Job: keep what a drive wheel throws up off the electronics of an indoor robot, and keep cables off the tyre.

The tyre is 173 in diameter and 45 wide. It comes up through an opening in the base plate, and its axle is 7.5 above the plate's top. In use it rises by up to 10, moving back 1.4 as it does so. Put the datum on the plate's top, straight above or below the axle, in the tyre's middle plane. M4 threads wait in the plate at 108 ahead and 108 behind. A spring support stands 32 inboard of the middle plane. Ahead of the wheel lies the sheet steel slot of a lidar, its underside 92.8 above the plate. The slot's back wall runs aslant: it is 87.5 ahead of the axle in the middle plane, and 61.7 ahead at 25 outboard.

Light cables lie across the top; there is no other load. Wet grit from shoes and mopped floors. Two per robot, 400 a year.

A rolled arch would follow the tyre best, but a folded strip does the same with six straight bends and no rolling. It is 1.5 sheet in 5052, which folds at a radius of its own thickness and stands damp without a coating.

The strip is 50 wide, 2.5 more than the tyre on each side and 7 clear of the spring support. Its inner top is 111.5 above the plate. The risen tyre reaches 104, so 7.5 remain. The upper corners are cut off at 45 degrees, where the risen tyre still has about 5. The front cut also keeps the strip clear of the lidar slot, by about 2 at its outer edge; a square corner would strike it.

Feet 16 long turn outward, so both screws are driven from above beside the wheel. Their holes are 5 wide and take up what the bends stray.

The model, in CadQuery:

```python
"""Mudguard."""

import math

import cadquery as cq

SHEET_T = 1.5  # thickness, and inner radius of the bends
LOOSE = {3: 4, 4: 5, 6: 7.5}  # wide holes for M3, M4 and M6 screws, to take up scatter
GUARD_W, GUARD_HALF, GUARD_H, GUARD_SLANT, GUARD_FOOT, GUARD_PITCH = 50, 99, 113, 61, 16, 216  # mudguards


def both_sides(side):
    """One side's corners, followed by their mirror images."""
    return side + [(-y, z) for y, z in side[::-1]]


GUARD_SIDE = [(GUARD_HALF + GUARD_FOOT, SHEET_T), (GUARD_HALF, SHEET_T), (GUARD_HALF, GUARD_H - GUARD_SLANT), (GUARD_HALF - GUARD_SLANT, GUARD_H)]

# Corners of the strip's other face; the upper bends are 45 degrees
SHIFT = SHEET_T * math.tan(math.radians(22.5))
OTHER_SIDE = [
    (GUARD_HALF + GUARD_FOOT, 0),
    (GUARD_HALF - SHEET_T, 0),
    (GUARD_HALF - SHEET_T, GUARD_H - GUARD_SLANT - SHIFT),
    (GUARD_HALF - GUARD_SLANT - SHIFT, GUARD_H - SHEET_T),
]

guard = (
    cq.Workplane("YZ")
    .polyline(both_sides(GUARD_SIDE) + both_sides(OTHER_SIDE)[::-1])
    .close()
    .extrude(GUARD_W / 2, both=True)
)

# Bends: outside, then inside
outside = both_sides([OTHER_SIDE[1], GUARD_SIDE[2], GUARD_SIDE[3]])
inside = both_sides([GUARD_SIDE[1], OTHER_SIDE[2], OTHER_SIDE[3]])
for corners, radius in ((outside, 2 * SHEET_T), (inside, SHEET_T)):
    edges = [guard.edges("|X").edges(cq.selectors.NearestToPointSelector((0, y, z))).val() for y, z in corners]
    guard = guard.newObject(edges).fillet(radius)

holes = (
    cq.Workplane("XY")
    .pushPoints([(0, -GUARD_PITCH / 2), (0, GUARD_PITCH / 2)])
    .circle(LOOSE[4] / 2)
    .extrude(SHEET_T)
)

result = guard.cut(holes)
```
